Under each foot of a walking exoskeleton lies a flat metal plate that needs grip on dry indoor floors, and four coverings are needed a year, for left and right feet. With x back from the ankle and y inward, the plate's edge runs round circles at (−160, 104) of radius 42 mm, (−112, 100) of 53, (29, 100) of 50, and (34, −10) and (−20, −10) of 19, with a hollow of radius 48 about (−90, 0). Rivet heads 7 mm across and 2.4 high stand out below it at x −125 and −72, y 70 and 130; screw heads 9.5 across and 2.75 high stand at x −24 and 36, y ±20.5, and must stay within reach of a key. One foot may carry the full 1.27 kN.

The heads must never touch the floor, and the highest is 2.75 mm. Rubber sheet of 4 mm clears it by 1.25 mm. Spread over roughly 34,000 mm² of sole, 1.27 kN presses with only 0.04 MPa, so the sheet hardly thins. Sheet of 3 mm would clear the heads by only 0.25 mm, and it commonly varies by 0.3 mm either way, so the screw heads could touch the floor even under a new sole, and 0.25 mm of wear would bring them down under one of full thickness. If the 4 mm sheet comes 0.4 mm thin, 0.85 mm is still left to wear. The extra millimetre lifts both feet alike and adds 34 cm³ of rubber, about 40 g, at the end of each leg. A worn sole must still be renewed before the heads come level with its face.

I cut the sheet to the plate's own outline, so that the whole edge is backed, and glue it on. The four rivet holes are 9 mm, 1 mm clear of the heads all round. The four screw holes are 11 mm, so the screws can be driven with the sole in place and the foot changed without peeling it off. The sheet has no tread and is the same on both faces, so one shape turned over serves the other foot.

The model, in build123d:

```python
"""Sole."""

import math
from build123d import *

SOLE = 4  # 1.25 more than the screws' heads, for the sheet's tolerance and for wear
FOOT_IN = 100
TOE = -202
HEEL = 78
TOE_R = 42
HEEL_R = 49
BASE_SCREWS = [(x, y) for x in (-24, 36) for y in (-20.5, 20.5)]
TOE_STRAP_X = -125
INSTEP_STRAP_X = -72
FOOT_RIVET_Y = 30


def polar(r, angle):
    return (r * math.cos(math.radians(angle)), r * math.sin(math.radians(angle)))


CUT = Mode.SUBTRACT


def layer(sketch, z0, z1, mode=Mode.ADD, plane=Plane.XY):
    extrude(plane.offset(z0) * sketch, z1 - z0, dir=plane.z_dir, mode=mode)


def discs(spots, d):
    with BuildSketch() as sketch:
        with Locations(*spots):
            Circle(d / 2)
    return sketch.sketch


def holes(spots, d, z0, z1, plane=Plane.XY):
    layer(discs(spots, d), z0, z1, CUT, plane)


def hull(*circles):
    """The outline stretched anticlockwise round circles (x, y, r); r = 0 is a corner, r < 0 a hollow."""
    tangents = []
    for (x0, y0, r0), (x1, y1, r1) in zip(circles, circles[1:] + circles[:1]):
        way = math.degrees(math.atan2(y1 - y0, x1 - x0) - math.acos((r0 - r1) / math.hypot(x1 - x0, y1 - y0)))
        tangents.append((Vector(x0, y0) + polar(r0, way), Vector(x1, y1) + polar(r1, way)))
    with BuildSketch() as sketch:
        with BuildLine():
            for (start, end), (onward, _) in zip(tangents, tangents[1:] + tangents[:1]):
                Line(start, end)
                if (end - onward).length > 1e-6:
                    TangentArc(end, onward, tangent=end - start)
        make_face()
    return sketch.sketch


FOOT_RIVETS = [(x, FOOT_IN + side * FOOT_RIVET_Y) for x in (TOE_STRAP_X, INSTEP_STRAP_X) for side in (-1, 1)]


def foot_outline():
    return hull((TOE + TOE_R, FOOT_IN + 4, TOE_R), (-112, FOOT_IN, 53), (-90, 0, -48), (-20, -10, 19), (34, -10, 19), (HEEL - HEEL_R, FOOT_IN, HEEL_R + 1), (-112, FOOT_IN, 53))


with BuildPart() as sole:
    layer(foot_outline(), -SOLE / 2, SOLE / 2)
    holes(FOOT_RIVETS, 9, -SOLE, SOLE)
    holes(BASE_SCREWS, 11, -SOLE, SOLE)

result = sole.part
```
